This cover hides the controls below the table of a load port and is taken off from the front for service. Dimensions run from the tool wall, the centre line and the unit's lower edge.

Behind the cover, a plate 12 mm thick and 472 mm wide lies against the wall. Four posts with M6 threads end 38.8 mm from the wall, at ±207 mm and heights of 260 and 733 mm. The controls housing is 352 mm wide; screw heads on its left side reach 179.2 mm. Two pressure gauges come furthest forward, to 254 mm. They are centred at 26 and 76 mm right of centre, at height 462, each 30 mm square, and must be readable. The table's underside is at 743 mm and is 370 mm wide. There the upper cover begins, 472 mm wide, with its front 40 mm from the wall.

A fan blows down out of the housing at 102 mm. The finish should suit a cleanroom. 300 a year.

A hat-shaped section does it with six bends in one sheet: a box round the controls, a flange each side for the screws, and a return towards the wall. At 300 a year, laser cutting and folding need no press tool. The sheet is 1.2 mm DC01, powder-coated.

The box is 366 mm wide. That clears the screw heads by 2.6 mm and stays within the table's width. Its front stands 262 mm from the wall, which leaves 7 mm before the gauges. The front corners have a 20 mm outside radius.

The flanges lie 40 mm from the wall and run out to 472 mm, so they line up with the upper cover. The top edge stops 0.5 mm below the table. The bottom, at 23 mm, is open and lets the fan's air out. A 175 x 50 mm opening shows both gauges.

CAD program (build123d, mm):

```python
"""Lower cover."""

from build123d import *

FRONT = (0, -1, 0)
BACK = (0, 1, 0)
RIGHT = (1, 0, 0)


def both(size, about=0):
    return (about - size, about + size)


def grid(us, vs):
    return [(u, v) for u in us for v in vs]


CLEAR = {2: 2.4, 3: 3.4, 4: 4.5, 5: 5.5, 6: 6.6, 8: 9}
WIDTH = 472
PLATE_T = 12
SKIN = 1.2
BEND_R = 2.5
COVER_Y, COVER_EDGE_Y = -40, -PLATE_T - 0.2
LOWER_POSTS = grid(both(207), [260, 733])
LOWER_W, LOWER_Y, LOWER_R, LOWER_Z = 366, -262, 20, (23, 742.5)
PANE, PANE_AT, PANE_R = (175, 50), (51, 462), 4
BELOW = (Align.CENTER, Align.CENTER, Align.MAX)
CUT = Mode.SUBTRACT


def lying(origin, along, up):
    return Plane(origin, x_dir=along, z_dir=up).location


def spots(out, level, points):
    """Places on a face that looks along out; points give the two other coordinates, in the order x, y, z."""
    axis = [abs(c) for c in out].index(1)
    return [lying((*p[:axis], level, *p[axis:]), BACK if axis == 0 else RIGHT, out) for p in points]


def wall(y):
    """An upright sketch plane in x and z; it extrudes toward the front."""
    return Plane.XZ.offset(-y)


def mirrored(half):
    """A list of corners from its right half."""
    return [(-p[0], *p[1:]) for p in reversed(half)] + half


def rounded(corners):
    """A face through corners (u, v) or (u, v, radius)."""
    with BuildSketch() as sketch:
        Polygon(*[c[:2] for c in corners], align=None)
        for u, v, radius in (c for c in corners if len(c) == 3):
            fillet(sketch.vertices().sort_by_distance((u, v, 0))[0], radius)
    return sketch.sketch


def folded(corners, t):
    """The section of a bent sheet: corners (u, v, inside radius) of one face, with the metal on their left."""
    points = [Vector(*c[:2]) for c in corners]
    ways = [(b - a).normalized() for a, b in zip(points, points[1:])]
    near, far = [], []
    for corner, point, a, b in zip(corners, points, ways[:1] + ways, ways + ways[-1:]):
        other = point + Vector(-a.Y - b.Y, a.X + b.X) * (t / (1 + a.dot(b)))
        turns_left = a.cross(b).Z > 0
        near.append((point.X, point.Y, *(r + t * turns_left for r in corner[2:])))
        far.append((other.X, other.Y, *(r + t * (not turns_left) for r in corner[2:])))
    return rounded(near + far[::-1])


def drilled(places, d, depth):
    with Locations(*places):
        Cylinder(d / 2, depth, align=BELOW, mode=CUT)


COVER_EDGE = [(WIDTH / 2, COVER_Y, BEND_R), (WIDTH / 2, COVER_EDGE_Y)]
LOWER_SECTION = mirrored([(LOWER_W / 2, LOWER_Y, LOWER_R - SKIN), (LOWER_W / 2, COVER_Y, BEND_R), *COVER_EDGE])

with BuildPart() as part:
    with BuildSketch(Plane.XY.offset(LOWER_Z[0])):
        add(folded(LOWER_SECTION, SKIN))
    extrude(amount=LOWER_Z[1] - LOWER_Z[0])
    with BuildSketch(wall(LOWER_Y + SKIN)):
        with Locations(PANE_AT):
            RectangleRounded(*PANE, PANE_R)
    extrude(amount=SKIN, mode=CUT)
    drilled(spots(FRONT, COVER_Y, LOWER_POSTS), CLEAR[6], SKIN)

result = part.part
```
